- Receives the air plug of a hose in the front wall of a controller, where the two shells of the housing meet. Patients plug it in and out by hand.
- Datum: the port's centre on the seam, at the wall's outer face.
- The shells leave a six-sided opening, 46.5 mm between its side points and 17.4 mm high, in a 2.5 mm wall. A bevel round its outer edge, 1.2 mm deep, widens it by about 1.4 mm a side at the face.
- Behind the wall, a space from 2.6 to 4.4 mm is free to hold the part. Two ribs in each shell close it, at x = ±13, from 8.8 mm above and below the seam outward.
- The plug has a nose 4 mm across and 9 mm long, and a collar 8.5 mm across and 8 mm long that fingers must reach.
- A 4 x 1.5 mm O-ring seals on the nose. Behind it an elbow enters with a round root, 6.5 mm across, 5 mm long and tapered 0.7 degrees a side. The elbow is of ABS, and solvent cement holds and seals its root.
- Air at up to 20 kPa.
- One per controller, 10,000 a year.

A port on the seam would be split if the shells formed it, and its seal with it. A separate panel keeps the seal in one piece and is trapped as the shells close, without screws.

A flange 1.6 mm thick reaches 4 mm beyond the port's outline. It lies in the 1.8 mm space, where the wall takes the pull of the plug and the ribs take the push.

The recess is 6 mm deep, so 2 mm of the 8 mm collar stand proud, and its width leaves room for fingers at both sides. A 4.2 mm hole in the floor guides the nose.

Behind the floor stands a gland, 10 mm across and 7 mm long: 2 mm for the O-ring and 5 mm for the elbow's root. Its bore tapers from 6.6 to about 6.4 mm, matching the root. At the ring it leaves 1.23 mm round the nose for a 1.5 mm cord, an 18 % squeeze.

All of it draws along the plug's axis, so an ABS moulding needs no side cores.

The part in CadQuery (millimetres):

```python
"""Port panel, placed as in the controller: the brief's datum is at (0, -57, 43), z is up and the front faces -y."""

import math

import cadquery as cq

DRAFT = 1
SIDES = (1, -1)
BOX_D = 114
BOX_WALL = 2.5
SEAM_Z = 43
PORT_W, PORT_H, PORT_NOSE, PORT_BEVEL, PORT_WALL, PORT_DEPTH, PORT_FLANGE = 46, 17, 6, 1.5, 1.6, 6, 4
PORT_RIM_H, PORT_RIM_DRAFT = 1.2, 20  # the rim rises from the bevel to the face of the shells
PORT_FLANGE_Y = -BOX_D / 2 + BOX_WALL + 0.1
PORT_FRONT_Y, PORT_FLOOR_Y = -BOX_D / 2 + PORT_BEVEL - 0.3, -BOX_D / 2 + PORT_DEPTH
GLAND_D = 10
GLAND_BORE = 6.6
GLAND_L = 7
GLAND_DRAFT = 0.7
PLUG_NOSE_D = 4


def front_plane(y):
    """A workplane on the port's axis at that y; it faces the front."""
    return cq.Workplane("XZ", origin=(0, y, SEAM_Z))


def port_outline(y, more=0):
    """The six-sided port, grown by more, in the plane at that y; it faces the front."""
    half_h = PORT_H / 2 + more
    tip = PORT_W / 2 + more * math.hypot(PORT_NOSE, PORT_H / 2) / (PORT_H / 2)
    shoulder = tip - half_h * PORT_NOSE / (PORT_H / 2)
    points = [(tip, 0), *[(s * shoulder, half_h) for s in SIDES], (-tip, 0), *[(-s * shoulder, -half_h) for s in SIDES]]
    sketch = cq.Sketch().polygon([*points, points[0]]).vertices(">Y or <Y").fillet(max(2.5 + more, 0.8))
    return front_plane(y).placeSketch(sketch)


def port_recess():
    front_y = PORT_FRONT_Y - PORT_RIM_H
    return port_outline(front_y, -PORT_WALL - 0.2).extrude(front_y - PORT_FLOOR_Y, taper=4)


recess_back = PORT_FLOOR_Y + PORT_WALL
panel = (
    port_outline(PORT_FLANGE_Y, PORT_FLANGE).extrude(-PORT_WALL)
    .union(port_outline(PORT_FRONT_Y).extrude(PORT_FRONT_Y - PORT_FLANGE_Y))
    .union(port_outline(PORT_FLANGE_Y, -0.3).extrude(PORT_FLANGE_Y - recess_back, taper=DRAFT))
    .union(port_outline(PORT_FRONT_Y).extrude(PORT_RIM_H, taper=PORT_RIM_DRAFT))
    .cut(port_recess())
)

# gland for the O-ring and the elbow
panel = (
    panel.union(front_plane(recess_back).circle(GLAND_D / 2).extrude(-GLAND_L, taper=DRAFT))
    .cut(front_plane(recess_back + GLAND_L).circle(GLAND_BORE / 2).extrude(GLAND_L, taper=GLAND_DRAFT))
    .cut(front_plane(recess_back).circle(PLUG_NOSE_D / 2 + 0.1).extrude(PORT_WALL, both=True))
)

result = panel
```
